Our rear hatch is a 2.2 mm formed shell, too limp to press evenly on its foam seal. Stiffen its front part from below, 60 a year.

Use x forward and z up in aircraft axes, y = 0 in the middle. The seal leaves free x = -316 to 10 and y = ±143. The hatch's underside is curved, at about z = 709 in the middle at the front and 677 at the rear. Two tubes cross below: one of 63 mm at x = -1, z = 644, and one of 26 mm at x = -243, z = 626. Nothing may touch them.

Two quarter-turn fasteners pull the hatch down at x = -290, y = ±118. Each has a 14 mm body through the skin and needs firm support round it. Seal and suction together push up with some 200 N. Fuel vapour and heat from the sun are possible.

A stiff edge matters more than a stiff middle, so this is a ring that follows the seal 5 to 6 mm inside it: about 315 mm long and 276 mm wide.

Its section is a channel, open inwards. The outer web is 1.6 mm, the upper flange 1.6 mm and the lower 2.4 mm, both 10 mm wide. Depth gives stiffness cheaply, so the ring uses all the height there is, from about 20 to 45 mm. Its underside slopes at 8.5° and passes both tubes with a little under 3 mm.

The upper flange has to match a doubly curved skin to bond well. Printing in PA12 does that without a mould, and the open channel lets the powder out.

At each fastener a 40 mm boss spreads the pull into ring and skin. It reaches 7 mm below the hatch's outside, so under skin and glue it is 4.7 mm thick. Its 14.6 mm hole leaves room for the body.

CAD program (CadQuery, mm):

```python
"""Front hatch frame. A ring of channel, bonded under the rear hatch just inside its seal.

It is drawn in its own axes: the origin lies at x = 6, y = 0, z = 679.5 of the aircraft, x points forward and 8.5 degrees up, and the flat underside lies on z = 0.
"""

import math
import cadquery as cq

BOND = 0.1  # glue line
PLAY = 0.2  # on the diameter of tubes that are bonded in
OVERRUN = 12  # moulds run on past the trim line
FIREWALL_X = -620
HULL_WALL = 2.2
HULL_ROWS = [(FIREWALL_X - OVERRUN, 174, 378, 537, 626, 0.62), (-540, 222, 335, 560, 643, 0.66), (-440, 256, 302, 580, 660, 0.72), (-300, 280, 276, 596, 680, 0.8),
             (-150, 290, 266, 606, 700, 0.86), (0, 292, 265, 611, 711, 0.88), (150, 294, 265, 611, 710, 0.84), (300, 298, 265, 603, 700, 0.76), (500, 308, 265, 579, 695, 0.7),
             (700, 317, 267, 553, 694, 0.68), (880, 316, 274, 528, 689, 0.67), (1020, 298, 287, 506, 668, 0.66), (1130, 263, 305, 485, 633, 0.64), (1220, 210, 327, 464, 584, 0.62),
             (1290, 147, 351, 445, 527, 0.6), (1335, 92, 373, 430, 478, 0.6), (1364, 46, 394, 420, 442, 0.6), (1377, 16, 406, 415, 423, 0.6)]
HULL_DRAFT, CREASE_ROUND = 0.03, 10
HATCH_FRAME_X, HATCH_FRAME_Y = (-311, 4), 138  # from and to, at the skin
FRAME_FOOT, FRAME_SLOPE, FRAME_WEB, FRAME_FLANGE = (6, 679.5), 8.5, 1.6, (10, 1.6, 2.4)  # a point of their underside; flanges: width, upper, lower
STUD_AT = (-290, 118)
STUD_BASE = (18, 14)
STUD_BOSS = (40, 7)
FAR = 4000


def rod(start, way, diameter, length):
    return cq.Solid.makeCylinder(diameter / 2, length, start, way)


def row_slopes(rows):
    rates = [[(v - u) / (b[0] - a[0]) for u, v in zip(a, b)] for a, b in zip(rows, rows[1:])]
    return [rates[0], *([2 * p * q / (p + q) if p * q > 0 else 0 for p, q in zip(a, b)] for a, b in zip(rates, rates[1:])), rates[-1]]


def inset_rows(rows, wall):
    """The rows of the room inside a wall, which is open at the first row."""
    shifts = [-1] + [0] * (len(rows) - 2) + [-wall]
    return [[v + shift * s for v, s in zip(row, slopes)] for row, slopes, shift in zip(rows, row_slopes(rows), shifts)]


def hull_poles(row):
    """The left half of a section of the fuselage: from the crown over the crease to the keel."""
    x, width, belly, crease, top, full = row
    upper = [(share, top - HULL_DRAFT * share * width) for share in (0, 0.3, full)] + [(0.88, crease + 0.55 * (top - crease))]
    lower = [(0.92, crease - 0.6 * (crease - belly))] + [(share, belly + HULL_DRAFT * share * width) for share in (0.8, 0.4, 0)]
    upper, lower = ([cq.Vector(x, share * width, z) for share, z in poles] for poles in (upper, lower))
    corner = cq.Vector(x, width, crease)
    start, end = (corner + leg.normalized() * min(CREASE_ROUND, 0.3 * leg.Length) for leg in (upper[-1] - corner, lower[0] - corner))
    return [*upper, start, corner, end, *lower]


def inner_poles(row, slopes, wall):
    """The same inside a wall that is measured square to the surface; both ends run on past the middle plane."""
    poles, ahead = hull_poles(row), hull_poles([v + s for v, s in zip(row, slopes)])
    inward = [(b - a).cross(cq.Vector(1, 0, 0)).normalized() for a, b in zip(poles, poles[1:])]
    walls = [wall * (1.2 if k in (2, 8) else 1) for k in range(len(poles))]  # a curve follows its middle pole only in part
    moved = []
    for pole, next_pole, depth, *pair in zip(poles, ahead, walls, inward[:1] + inward, inward + inward[-1:]):
        shift = sum((n * (depth * math.hypot(1, (next_pole - pole).dot(n))) for n in pair), cq.Vector())
        moved.append(pole + shift * (1 / (1 + pair[0].dot(pair[1]))))
    return [cq.Vector(moved[0].x, -0.5, moved[0].z), *moved[1:-1], cq.Vector(moved[-1].x, -0.5, moved[-1].z)]


def hull_wire(poles):
    return cq.Wire.assembleEdges([
        cq.Edge.makeBezier(poles[4::-1]),
        cq.Edge.makeLine(poles[0], poles[-1]),
        cq.Edge.makeBezier(poles[:5:-1]),
        cq.Edge.makeBezier(poles[6:3:-1]),
    ])


def hull_body(wall=0.0):
    """The left half of the pod, or the room inside a wall of that thickness."""
    if not wall:
        return cq.Solid.makeLoft([hull_wire(hull_poles(row)) for row in HULL_ROWS])
    return cq.Solid.makeLoft([hull_wire(inner_poles(row, slopes, wall)) for row, slopes in zip(inset_rows(HULL_ROWS, wall), row_slopes(HULL_ROWS))])


hull = hull_body()


def on_hull(x, y):
    """The point where a vertical line leaves the top of the outside, and the normal there."""
    line = cq.Edge.makeLine(cq.Vector(x, y, 0), cq.Vector(x, y, 1000))
    at = max((vertex.Center() for vertex in line.intersect(hull).Vertices()), key=lambda point: point.z)
    return at, cq.Workplane(obj=hull).faces(">Z").val().normalAt(at)


FRAME_AXES = cq.Location(cq.Vector(FRAME_FOOT[0], 0, FRAME_FOOT[1]), cq.Vector(0, 1, 0), -FRAME_SLOPE)  # the webs lean as the hatch swings
to_frame = FRAME_AXES.inverse

width, upper, lower = FRAME_FLANGE
back, front = ((to_frame * cq.Location(on_hull(x, 1)[0])).toTuple()[0][0] for x in HATCH_FRAME_X)
skin, under = (hull_body(HULL_WALL + BOND + depth).moved(to_frame) for depth in (0, upper))


def plan(inset, bottom=0):
    return (
        cq.Workplane(origin=((back + front) / 2, 0, bottom))
        .box(round(front - back) - 2 * inset, 2 * (HATCH_FRAME_Y - inset), 100, centered=(True, True, False))
        .edges("|Z")
        .fillet(16 - inset)
    )


hollow = plan(FRAME_WEB, lower).intersect(under)

seat, normal = on_hull(*STUD_AT)
start = seat + normal * 5
boss = rod(start, -normal, STUD_BOSS[0], STUD_BOSS[1] + 5).cut(rod(start, -normal, STUD_BASE[1] + 3 * PLAY, 20))

left_half = cq.Workplane().box(FAR, FAR, FAR, centered=(True, False, True))

result = (
    plan(0)
    .cut(plan(width))
    .cut(hollow)
    .union(cq.Workplane(obj=boss.moved(to_frame)))
    .intersect(plan(0))
    .intersect(skin)
    .intersect(left_half)
    .mirror("XZ", union=True)
)
```
